A loading shelf in front of a cleaning line is 3,140 mm long and 340 mm deep, and its top is to be covered by two equal pieces that meet over the middle arm. Below each half lie a 50 mm tube along the front edge, a 50 mm arm at the outer end, and 40 mm arms centred 810 and 1,570 mm from that end; the rear edge has no support between arms. Wet cassettes 2.19 m long and up to 10 kg are set down on it, a 50 mm gantry post stands on it over the outer arm, and it is wiped with disinfectant; 40 pieces a year.

Half of the shelf is 1,570 × 340 mm. I make it as a flat plate of 2 mm stainless 304, laser cut and welded to the tubes. The tubes already give the edge its depth, so folds would add work and a ledge that holds water.

The thickness follows from the longest free span, about 740 mm between arms. A cassette puts 45 N on each metre. A strip 200 mm wide with fixed ends then sags wL⁴/384EI, or about 1.3 mm, which does not matter for a resting place. A hand leaning on the rear edge will feel it give.

The post needs no opening: it stands on the sheet with the outer arm directly beneath, and the sheet passes the load straight down. Both halves are the same plain rectangle, so there is no left or right. Corners have a 1 mm radius.

The part in build123d (millimetres):

```python
"""Shelf sheet."""

from build123d import *

FRAME_TUBE = (40, 40, 2)
FRAME = FRAME_TUBE[0]
SHEET = 2
BAYS, BAY = 4, 760
LENGTH = BAYS * BAY + FRAME
DECK_OVER = 30
REACH = 340
ROOF_LENGTH = LENGTH + 2 * DECK_OVER
UP = (0, 0, 1)
ON_BASE = (Align.CENTER, Align.CENTER, Align.MIN)
CUT = Mode.SUBTRACT


def bosses(d, starts, way, length, mode=Mode.ADD):
    with Locations(*[Plane(start, z_dir=way) for start in starts]):
        Cylinder(d / 2, length, align=ON_BASE, mode=mode)


def holes(d, starts, way, depth):
    bosses(d, starts, way, depth, CUT)


def rounded(plane, width, height, radius, length, places=((0, 0),), mode=Mode.ADD):
    """Rectangles with round corners, extruded along the plane's normal."""
    with BuildSketch(plane) as section:
        with Locations(*places):
            RectangleRounded(width, height, radius)
    extrude(section.sketch, length, dir=plane.z_dir, mode=mode)


length = ROOF_LENGTH / 2
width = REACH
t = SHEET
bores = ()
radius = 1

with BuildPart() as piece:
    rounded(Plane.XY, length, width, radius, t)
    for d, places in bores:
        holes(d, places, UP, t)

result = piece.part
```
